A hollow ABS piece on each face of a puzzle cube needs a permanent lid that carries a 33 mm square coloured film. The piece's rim lies 26.9 mm from the puzzle's middle, is 38 mm square, and has a socket 30 mm square with 2 mm corners and 2.7 mm depth; its four sides lean out 35.26° from the axis, and greased neighbours sweep along those planes and must not rub on the lid, while their own coloured fields begin 29.5 mm from the middle and should stay in full view above it. Fingers press on it in every move, it is never taken off, and 120,000 are needed a year.

Since the lid never comes off, I cement it, and choose ABS so that solvent joins it to the piece below. It is moulded between two plates, with a polished cavity for the visible face.

The plate is 1.6 mm thick, which puts its face at 28.5 mm, 1.0 mm below the neighbours' fields. Its sides continue the leaning planes but are set 0.1 mm behind them, so that nothing rubs. The top edge is rounded to 0.8 mm.

A square lip, 29.8 mm wide and 2.5 mm deep, locates the lid in its socket, with 0.1 mm all round for cement and 0.2 mm under its end. It is 1.2 mm thick, which is 75% of the plate and more than the usual 50 to 60% for a rib, so it may leave a faint sink mark above. That mark falls under the coloured film, which reaches 1.6 mm past the lip on every side, and not in the bare gloss; a deep one could still show through the film. The lip has a 0.4 mm radius inside its root. I leave it without draft, to keep the cement gap even; at 2.5 mm deep it should still release, but that is the point to watch in the mould.

The model, in FreeCAD:

```python
"""Centre cap."""

import math

import FreeCAD as App
import Part
from FreeCAD import Vector

ACROSS = 57
CENTRE_LEAN = math.degrees(math.asin(1 / math.sqrt(3)))  # between a centre's axis and its four cuts
THIN_WALL = 1.2
ROOT_R = 0.4
CENTRE_TOP = ACROSS / 2
CAP_THICK, CAP_EDGE_R, CENTRE_EDGE_R = 1.6, 0.8, 2
CENTRE_RIM = CENTRE_TOP - CAP_THICK
CENTRE_LIP, CENTRE_LIP_R, CENTRE_LIP_HIGH, BOND = 30, 2, 2.5, 0.1  # the cap's lip, and the gap for cement round it


def tan(angle):
    return math.tan(math.radians(angle))


def cos(angle):
    return math.cos(math.radians(angle))


def side(height, lean, inset=0):
    """How far from its piece's axis a side stands, if it is set in from the cut."""
    return height * tan(lean) - inset / cos(lean)


def rising_edges(shape):
    """The edges that do not lie level."""
    return [edge for edge in shape.Edges if edge.BoundBox.ZLength > 1]


def centre_wedge(low, high, inset, radius):
    """The four-sided wedge between a centre's cuts, with its rising edges rounded."""
    bottom, top = side(low, CENTRE_LEAN, inset), side(high, CENTRE_LEAN, inset)
    profile = [(-bottom, low), (bottom, low), (top, high), (-top, high), (-bottom, low)]
    outline = Part.makePolygon([Vector(x, -ACROSS / 2, z) for x, z in profile])
    along_y = Part.Face(outline).extrude(Vector(0, ACROSS, 0))
    along_x = along_y.rotated(Vector(0, 0, 0), Vector(0, 0, 1), 90)
    wedge = along_y.common(along_x)
    return wedge.makeFillet(radius, rising_edges(wedge))


def rounded_block(width, radius):
    """A square block with rounded corners, as high as the lip and under the rim."""
    corner = Vector(-width / 2, -width / 2, CENTRE_RIM - CENTRE_LIP_HIGH)
    block = Part.makeBox(width, width, CENTRE_LIP_HIGH, corner)
    return block.makeFillet(radius, rising_edges(block))


# lip
lip_width, lip_r = CENTRE_LIP - 2 * BOND, CENTRE_LIP_R - BOND
lip = rounded_block(lip_width, lip_r).cut(
    rounded_block(lip_width - 2 * THIN_WALL, lip_r - THIN_WALL)
)

inside = CENTRE_LIP / 2 - THIN_WALL  # takes in the lip's inner edges, not its outer ones

cap = centre_wedge(CENTRE_RIM, CENTRE_TOP, BOND, CENTRE_EDGE_R)  # stays under the sliding faces
top_face = max(cap.Faces, key=lambda face: face.CenterOfMass.z)
cap = cap.makeFillet(CAP_EDGE_R, top_face.Edges)
cap = cap.fuse(lip)

root = App.BoundBox(
    -inside, -inside, CENTRE_RIM - ROOT_R,
    inside, inside, CENTRE_RIM + ROOT_R,
)
cap = cap.makeFillet(ROOT_R, [edge for edge in cap.Edges if root.isInside(edge.BoundBox)])

result = cap
Part.show(result)
```
